A robot's rounded back has a service opening, closed by a flush hatch. This part backs the right half of the opening's edge and receives the hatch's screws. Its twin does the left half.

Heights are from the opening's lower edge.
- Opening: 190 mm from the centre line up to height 99, narrowing to 172 at the top, 277 high, corner radius 32.
- Shell and hatch: 3 mm thick, curved both ways. Outside, the half width and rearward depth are 229 and 219 mm at height 24, and 193 and 144 mm at height 225.
- Four M3 screws, square to the skin: at heights 17, 49, 193 and 263, and 61, 179, 176 and 91 mm from the centre line.
- The hatch weighs about 0.4 kg and comes off at every battery change.
- Leave a passage 130 mm to this side and 180 high for batteries and hands.
- No fixing may show on the shell. 20 a year.

The seat is curved in two directions and the yearly number is 20, so a printed nylon part follows the shell without any tool. The frame copies the shell's inner face with 0.1 mm left for adhesive. Bonding keeps the outside free of screws.

It is about 6 mm thick, enough for 4 mm long M3 inserts. These give metal threads for a hatch that is opened often. Their 4 mm holes stand square to the skin, so that the countersunk heads sit evenly.

The frame reaches 14 mm above and below the opening, for glue area. Inside the edge it leaves a ledge 26 mm wide, on which the hatch rests flush with the shell. That leaves 164 mm to this side at the foot and 225 mm of height, which clears the battery passage. It ends 0.5 mm short of the centre line, so the two halves do not press on each other.

The model, in CadQuery:

```python
"""Right hatch frame. z is the height over the floor: the opening's lower edge lies at 441. x points to the robot's back, y from the centre line to its right."""

import math
import cadquery as cq

RING_D = 566
SKIRT = [(184, 242, 242, 242, 2, 2), (208, 255, 255, 255, 2, 2), (232, 266, 267, 264, 2, 2), (256, 267, 269, 262, 2, 2), (300, 262, 270, 255, 2, 2),
         (376, 248, 266, 239, 2.05, 2), (465, 229, 251, 219, 2.1, 2.1), (541, 212, 236, 197, 2.2, 2.3), (611, 200, 245, 169, 2.5, 2.7),
         (666, 193, 257, 144, 2.8, 3.2), (714, 189, 264, 131, 3, 3.8), (760, 188, 267, 130, 3.2, 4.8), (830, 190, 267, 133, 3.4, 6), (910, 192, 267, 137, 3.4, 6.5)]
WALL = 3
SHELL_DRAFT = 3
GLUE = 0.1
HATCH = [(-190, 441, 32), (190, 441, 32), (190, 540, 900), (172, 718, 32), (-172, 718, 32), (-190, 540, 900)]
HATCH_SCREWS = [(458, 16), (490, 54), (634, 57), (704, 27)]
FRAME_T = 6


def sin(angle):
    return math.sin(math.radians(angle))


def cos(angle):
    return math.cos(math.radians(angle))


def blend(rows, z):
    """The sizes at height z, on curves that pass through the rows and never overshoot them."""
    rates = [[(v - u) / (b[0] - a[0]) for u, v in zip(a, b)] for a, b in zip(rows, rows[1:])]
    slopes = [rates[0], *([2 * p * q / (p + q) if p * q > 0 else 0 for p, q in zip(a, b)] for a, b in zip(rates, rates[1:])), rates[-1]]
    k = min(max(sum(row[0] <= z for row in rows) - 1, 0), len(rows) - 2)
    h = rows[k + 1][0] - rows[k][0]
    t = (z - rows[k][0]) / h
    return [(1 + 2 * t) * (1 - t) ** 2 * a + t * (1 - t) ** 2 * h * p + t * t * (3 - 2 * t) * b + t * t * (t - 1) * h * q for a, b, p, q in zip(rows[k], rows[k + 1], slopes[k], slopes[k + 1])]


def skin(rows, z, angle, draft=0, wall=0):
    """A point of a sculpted body, at height z and an angle from its back, moved inward by wall; and the normal there."""
    def point(row, turned):
        depth, full = (row[3], row[5]) if cos(turned) >= 0 else (row[2], row[4])
        reach = (abs(cos(turned)) ** full + abs(sin(turned)) ** full) ** (-1 / full)
        x = depth * reach * cos(turned)
        return cq.Vector(x, (row[1] - abs(x) * sin(draft)) * reach * sin(turned), row[0])
    height = z
    for _ in range(3 if wall else 1):
        row = blend(rows, height)
        normal = (point(row, angle + 0.01) - point(row, angle - 0.01)).cross(point(blend(rows, height + 1), angle) - point(blend(rows, height - 1), angle)).normalized()
        height = z + wall * normal.z
    inner = point(row, angle) - normal * wall
    return cq.Vector(inner.x, inner.y, z), normal


def sculpted(rows, count, wall=0, draft=0):
    """The rear half of a smooth solid through rows (z, half width, front, back, fullness in front, fullness behind), run on past its parting."""
    sections = []
    for k in range(count + 1):
        z = rows[0][0] + (rows[-1][0] - rows[0][0]) * k / count
        points = [skin(rows, z, 4.4 * n, draft, wall)[0] for n in range(-20, 21)]
        past = [cq.Vector(-(14 + wall), p.y + math.copysign((14 + wall + abs(p.x)) * sin(draft), p.y), z) for p in (points[0], points[-1])]
        curve = cq.Edge.makeSpline([past[0], *points, past[1]], parameters=list(range(43)))
        sections.append(cq.Wire.assembleEdges([curve, cq.Edge.makeLine(past[1], past[0])]))
    return cq.Workplane(obj=cq.Solid.makeLoft(sections))


def skirt(wall=0):
    return sculpted(SKIRT, 72, wall, SHELL_DRAFT)


def make_right_hatch_frame():
    """Bonded inside the rear shell."""
    foot, top = HATCH[1][1] - 14, HATCH[3][1] + 14
    border = (
        cq.Workplane("XZ", origin=(0, 0.5, 0))
        .polyline([(94, foot), (RING_D, foot), (RING_D, top), (50, top), (50, HATCH[2][1])])
        .close()
        .extrude(-(RING_D - 0.5))
    )
    opening = (
        cq.Workplane("YZ", origin=(10, 0, 0))
        .polyline([p[:2] for p in HATCH])
        .close()
        .offset2D(-26, "intersection")
        .extrude(RING_D - 10)
        .edges("|X and (not <Z) and (not >Z)")
        .fillet(HATCH[2][2] - 26)
        .edges("|X and (<Z or >Z)")
        .fillet(HATCH[0][2] - 26)
    )
    frame = skirt(WALL + GLUE).cut(skirt(WALL + FRAME_T)).intersect(border).cut(opening)
    for z, angle in HATCH_SCREWS:
        point, normal = skin(SKIRT, z, angle, SHELL_DRAFT)
        screw = cq.Workplane(cq.Plane(origin=point + normal * (1 - WALL), normal=normal))
        frame = frame.cut(screw.circle(4 / 2).extrude(-(FRAME_T + 2)))
    return frame


result = make_right_hatch_frame()
```
